The lithium pouch cell of a toy robot must be held still in its tray when the toy's back is screwed on. Design what goes between the cell and the back. Measure from the middle of the cell's rear face, x across, y up, z toward the back.

- The cell's face is 32 by 25 mm, the longer side across. It may swell by 0.5 mm with age.
- The back presses with ribs 1 mm wide, whose ends are at z = 1.4: two upright, 23.8 mm long, at x = ±13.2, and two level at y = -5.1, from x = ±4.2 to ±13.2.
- Two screw heads, 3.8 mm across, face the cell at x = ±8, y = -12.3, from z = 3.4. The pouch must never touch them, even in a fall.
- It must stay on the cell during assembly.
- Needed: 100,000 a year.

The gap under the ribs is 1.4 mm and can shrink to 0.9 mm as the cell swells, so the piece has to be soft. A rigid spacer would press the ribs into the pouch.

I use 2 mm adhesive foam. The ribs squeeze it to 1.4 mm, or 30 %, which holds the cell without play, and it can still give by the further 0.5 mm. The adhesive fixes it to the cell before that goes into the robot.

The main field is 31 by 24.8 mm, half a millimetre inside the cell's ends, so it lies under all the ribs. The screw heads reach down to y = -14.2, below the cell's edge. A tongue 22 mm wide therefore runs on to y = -14.8 and covers them both.

The outline is flat and the same right through, so a steel-rule die cuts it from tape in one stroke. Rounded corners suit the bent rule and peel less easily.

CAD program (FreeCAD, mm):

```python
"""Foam pad. Stuck to the cell's back. It presses the cell into its tray, gives if the cell swells, and keeps it off the screw heads.

Here y is the height above the floor that the robot stands on: the middle of the cell's rear face is at (0, 50.1, 0).
"""

import FreeCAD as App
import Part
from FreeCAD import Vector

FOAM = [(0, 62.6, 0), (15.5, 62.6, 2), (15.5, 37.8, 1.5), (11, 37.8, 0.5), (11, 35.3, 1.5), (0, 35.3, 0)]
FOAM_T = 2


def both_sides(half):
    """A symmetric outline from its +x half, which starts and ends on the centre line."""
    return half + [(-x, *rest) for x, *rest in half[-2:0:-1]]


# The points on the centre line are not corners
corners = [c for c in both_sides(FOAM) if c[2] > 0]
points = [Vector(x, y, 0) for x, y, radius in corners]
pad = Part.Face(Part.makePolygon(points + points[:1])).extrude(Vector(0, 0, FOAM_T))

# Round each upright edge with its corner's radius
for x, y, radius in corners:
    middle = Vector(x, y, FOAM_T / 2)
    edges = [e for e in pad.Edges if e.CenterOfMass.distanceToPoint(middle) < 1e-4]
    pad = pad.makeFillet(radius, edges)

result = pad
Part.show(result)
```
